The back of a wheelchair's calf pad needs a cover that hides the upholstery's raw edge and passes the leg's load to a bracket.

Datum: the pad's centre.

- Inside it: a 6 mm board, 146.4 × 238.4 mm with bowed ends, wrapped in 1 mm cloth that is stapled behind. The staples and hem need over 2 mm of depth.
- Below it: a steel bracket plate, 31 × 64 mm, centred 45 mm outboard.
- Two M5 screws, 45 mm outboard and 44 mm apart, pull bracket, shell and board together. Their nuts' barrels, 6.5 mm across, stand 0.8 mm below the board.
- The leg's clamp begins 81.6 mm outboard.
- Load: 200 N on the pad.
- Rain must not collect. -20 to 50 °C.
- 20,000 a year.

A shallow tray hides the hem and staples, and polypropylene takes knocks and water. It must be an impact copolymer, as plain homopolymer turns brittle near 0 °C and the pad sees -20 °C. The tray is injection moulded.

The tray is 154 × 246 mm, so its edge stays 4.6 mm short of the clamp. The rim is 11 mm high and 2.5 mm thick, and stands just above the board's face as a neat bead round the cloth. The floor is 1.6 mm thick.

The board sits 4 mm above the underside, which leaves 2.4 mm for hem and staples. Two bosses 12 mm across bridge that gap at the screws, so tightening doesn't bow the floor. Their 7 mm holes also take the ends of the nut barrels. Three ribs, 60 mm long, stand over the bracket plate and carry the board there.

A 4 mm drain near each end lets water out. The sides have 1° of draft, and the lower edge is rounded by 3 mm.

The model, in FreeCAD:

```python
"""Pad shell."""

import math

import FreeCAD as App
import Part
from FreeCAD import Vector

CLAMP_T = 3
CLAMP_BORE = 22.7
PAD_SLEEVE_LENGTH = 59
PAD_PLATE_W = 45
PAD_SCREWS = 44
PAD_X, PAD_W, PAD_LENGTH, PAD_ARC, PAD_CORNER = 96, 154, 246, 92, 14
SHELL_T = 1.6
RIM_T = 2.5
RIM_H = 11
SHELL_RIB, SHELL_RIB_X, SHELL_RIB_PITCH, SHELL_RIBS = (2, 60), -35, 4, 3  # carry the board over the pad plate
DRAIN_D, DRAIN_AT = 4, 116
BOARD_Z = 4
TEE_HOLE = 6.5
DRAFT = 1
CLAMP_R = CLAMP_BORE / 2 + CLAMP_T
PAD_PLATE_X = CLAMP_R + PAD_SLEEVE_LENGTH - PAD_PLATE_W / 2
PAD_HOLES = [(PAD_PLATE_X - PAD_X, side * PAD_SCREWS / 2) for side in (-1, 1)]


def pad_outline(inset, z):
    x, arc, corner = PAD_W / 2 - inset, PAD_ARC - inset, PAD_CORNER - inset
    arc_y = PAD_LENGTH / 2 - PAD_ARC
    # centre of the corner round, tangent to the side and to the end arc
    cx = x - corner
    cy = arc_y + math.sqrt((arc - corner) ** 2 - cx**2)
    angle = math.atan2(cy - arc_y, cx)
    mx, my = cx + corner * math.cos(angle / 2), cy + corner * math.sin(angle / 2)
    tx, ty = arc * math.cos(angle), arc_y + arc * math.sin(angle)

    def line(*points):
        return Part.LineSegment(*[Vector(px, py, z) for px, py in points]).toShape()

    def arc_through(*points):
        return Part.Arc(*[Vector(px, py, z) for px, py in points]).toShape()

    return Part.Wire([
        line((x, -cy), (x, cy)),
        arc_through((x, cy), (mx, my), (tx, ty)),
        arc_through((tx, ty), (0, arc_y + arc), (-tx, ty)),
        arc_through((-tx, ty), (-mx, my), (-x, cy)),
        line((-x, cy), (-x, -cy)),
        arc_through((-x, -cy), (-mx, -my), (-tx, -ty)),
        arc_through((-tx, -ty), (0, -arc_y - arc), (tx, -ty)),
        arc_through((tx, -ty), (mx, -my), (x, -cy)),
    ])


def drafted_pad(inset, bottom):
    """Pad outline at the rim, narrowing down to the bottom height."""
    draft = (RIM_H - bottom) * math.tan(math.radians(DRAFT))
    wires = [pad_outline(inset + draft, bottom), pad_outline(inset, RIM_H)]
    return Part.makeLoft(wires, True, True)


shell = drafted_pad(0, 0)
bottom_face = min(shell.Faces, key=lambda face: face.CenterOfMass.z)
shell = shell.makeFillet(3, bottom_face.Edges)
shell = shell.cut(drafted_pad(RIM_T, SHELL_T))
rim_face = max(shell.Faces, key=lambda face: face.CenterOfMass.z)
shell = shell.makeFillet(1, rim_face.Edges)

bosses = [
    Part.makeCylinder(6, BOARD_Z - SHELL_T, Vector(x, y, SHELL_T))
    for x, y in PAD_HOLES
]
rib_w, rib_length = SHELL_RIB
ribs = []
for i in range(SHELL_RIBS):
    x = SHELL_RIB_X + (i - (SHELL_RIBS - 1) / 2) * SHELL_RIB_PITCH
    corner = Vector(x - rib_w / 2, -rib_length / 2, SHELL_T)
    ribs.append(Part.makeBox(rib_w, rib_length, BOARD_Z - SHELL_T, corner))
shell = shell.multiFuse(bosses + ribs).removeSplitter()

screw_holes = [
    Part.makeCylinder(TEE_HOLE / 2 + 0.25, RIM_H + 2, Vector(x, y, -1))
    for x, y in PAD_HOLES
]
drains = [
    Part.makeCylinder(DRAIN_D / 2, RIM_H + 2, Vector(0, y, -1))
    for y in (-DRAIN_AT, DRAIN_AT)
]

result = shell.cut(screw_holes + drains)
Part.show(result)
```
